Please design the back wall of a mains-powered laboratory instrument's chassis. x counts from the chamber's centre, y rearward from the door's face, z from the bench, in mm.

- Side frames: outer faces x -237 and 180, tops z 434, M4 nuts at y 427, z 60/289/410 left and 60/275/410 right.
- Base: rear edge y 436.5, z 16 to 22.
- Covers lap the panel at y 439 with M4 screws: x 166, z 50/265/330; x -223, z 50/400; x -150 and 130, z 423.
- Fan 80 x 80: x -130, z 340, holes 71.5 apart.
- Mains inlet 27.4 x 47.4: x 132, z 215, M3 screws 20 to either side.
- USB B socket: x -20, z 37.
- M4 earth stud: x 135, z 150.
- Two M3 thumbscrews are parked at x ±15, z 340.

It bears plugs being pushed in. IEC 61010-1 applies: sound earthing, and no finger in the fan. 600 a year.

The protective earth ends on this panel, so its surface must conduct. It is 2 mm DC01 steel, laser-cut, folded and zinc-plated rather than painted.

Lips 22 mm deep run forward along both sides and the top. The side lips lap the frames and are screwed from the sides, which leaves the rear face flat for the covers. The sheet reaches down to z 16 and so hides the base's edge, 0.5 mm behind it.

Two millimetres would give an M4 screw under three turns of thread (2 / 0.7). The holes are therefore sized for clinch nuts: seven of 5.4 mm for the covers, and four of 4.2 mm for the inlet and the thumbscrews. The earth stud has a 4 mm hole.

In front of the fan are nine slots at 8 mm pitch. They are 5 mm wide, too narrow for a finger. The inlet's cut-out of 28 x 48 mm leaves 0.3 mm all round, and an opening of 18 x 17 mm is left for the USB plug.

The part in CadQuery (millimetres):

```python
"""Rear panel."""

from math import sqrt
import cadquery as cq

PX = (1, 0, 0)
NX = (-1, 0, 0)
NY = (0, -1, 0)
PZ = (0, 0, 1)
CLEAR4 = 4.5
CLINCH3 = 4.2
CLINCH4 = 5.4
WIDTH, DEPTH, HEIGHT, RIGHT = 435, 440, 445, 189
LEFT = RIGHT - WIDTH
FLOOR = 16
SKIN = 1
SHEET = 2
PLATE = 6
BACK, INSET = DEPTH - SKIN, 7
CH_L, CH_R, CH_TOP = LEFT + INSET, RIGHT - INSET, HEIGHT - INSET - SHEET
BASE_TOP = FLOOR + PLATE
LIP = 22
BOARD_LIFT = 8
USB_X = -20
FAN_HOLES = 71.5
INLET_AT = (132, 215)
STUD_AT = (135, 150)

# Places on the rear face, as (x, z)
REAR_FAN = (-130, 340)
RIGHT_REAR = [(RIGHT - 23, z) for z in (50, 265)]
LEFT_REAR = [(LEFT + 23, z) for z in (50, 400)]
TOP_REAR = [(RIGHT - 23, 330), (-150, HEIGHT - 22), (130, HEIGHT - 22)]
COVER_BOLTS = RIGHT_REAR + LEFT_REAR + TOP_REAR
TRANSIT_BOLTS = [(x, 340) for x in (-15, 15)]
INLET_BOLTS = [(INLET_AT[0] + x, INLET_AT[1]) for x in (-20, 20)]

# Places on the side flanges, as (y, z)
RIGHT_BOLTS = [(BACK - 12, z) for z in (60, 275, 410)]
LEFT_BOLTS = [(BACK - 12, z) for z in (60, 289, 410)]


def flange(start, out, up, length, reach, t):
    """A leg bent toward up, inside radius t, on a sheet that runs toward out; it runs from start along out x up."""
    normal = cq.Vector(out).cross(cq.Vector(up))
    s = sqrt(0.5)
    return (
        cq.Workplane(cq.Plane(origin=start, xDir=out, normal=normal))
        .moveTo(-2 * t, 0)
        .threePointArc((-2 * t + 2 * t * s, 2 * t - 2 * t * s), (0, 2 * t))
        .lineTo(0, reach)
        .lineTo(-t, reach)
        .lineTo(-t, 2 * t)
        .threePointArc((-2 * t + t * s, 2 * t - t * s), (-2 * t, t))
        .close()
        .extrude(length)
    )


def rear(x=0, z=0):
    """A workplane on the rear face, looking into the sheet."""
    return cq.Workplane("XZ", origin=(x, BACK, z))


def drill(points, d, t):
    return rear().pushPoints(points).circle(d / 2).extrude(t)


def window(x, z, width, height, t):
    """A cutout with corners of radius 1."""
    return rear(x, z).rect(width, height).extrude(t).edges("|Y").fillet(1)


t, b = SHEET, 2 * SHEET
panel = (
    cq.Workplane("XY")
    .box(CH_R - CH_L - 2 * b, t, CH_TOP - b - FLOOR, centered=False)
    .translate((CH_L + b, BACK - t, FLOOR))
)
side = CH_TOP - b - 1 - FLOOR
panel = (
    panel
    .union(flange((CH_L, BACK, FLOOR), NX, NY, side, LIP, t))
    .union(flange((CH_R, BACK, FLOOR + side), PX, NY, side, LIP, t))
    .union(flange((CH_L + b + 1, BACK, CH_TOP), PZ, NY, CH_R - CH_L - 2 * b - 2, LIP, t))
)

# Slots in front of a fan, too narrow for a finger, and its screw holes
for y in range(-32, 33, 8):
    length = round(2 * sqrt(37 ** 2 - y ** 2))
    panel = panel.cut(rear(REAR_FAN[0], REAR_FAN[1] + y).slot2D(length, 5).extrude(t))
panel = panel.cut(rear(*REAR_FAN).rarray(FAN_HOLES, FAN_HOLES, 2, 2).circle(2.6).extrude(t))

panel = (
    panel
    .cut(window(*INLET_AT, 28, 48, t))
    .cut(window(USB_X, BASE_TOP + BOARD_LIFT + 7, 18, 17, t))
    .cut(cq.Workplane("YZ", origin=(CH_R, 0, 0)).pushPoints(RIGHT_BOLTS).circle(CLEAR4 / 2).extrude(-t))
    .cut(cq.Workplane("YZ", origin=(CH_L, 0, 0)).pushPoints(LEFT_BOLTS).circle(CLEAR4 / 2).extrude(t))
    .cut(drill(COVER_BOLTS, CLINCH4, t))
    .cut(drill(INLET_BOLTS + TRANSIT_BOLTS, CLINCH3, t))
    .cut(drill([STUD_AT], 4, t))
)

result = panel
```
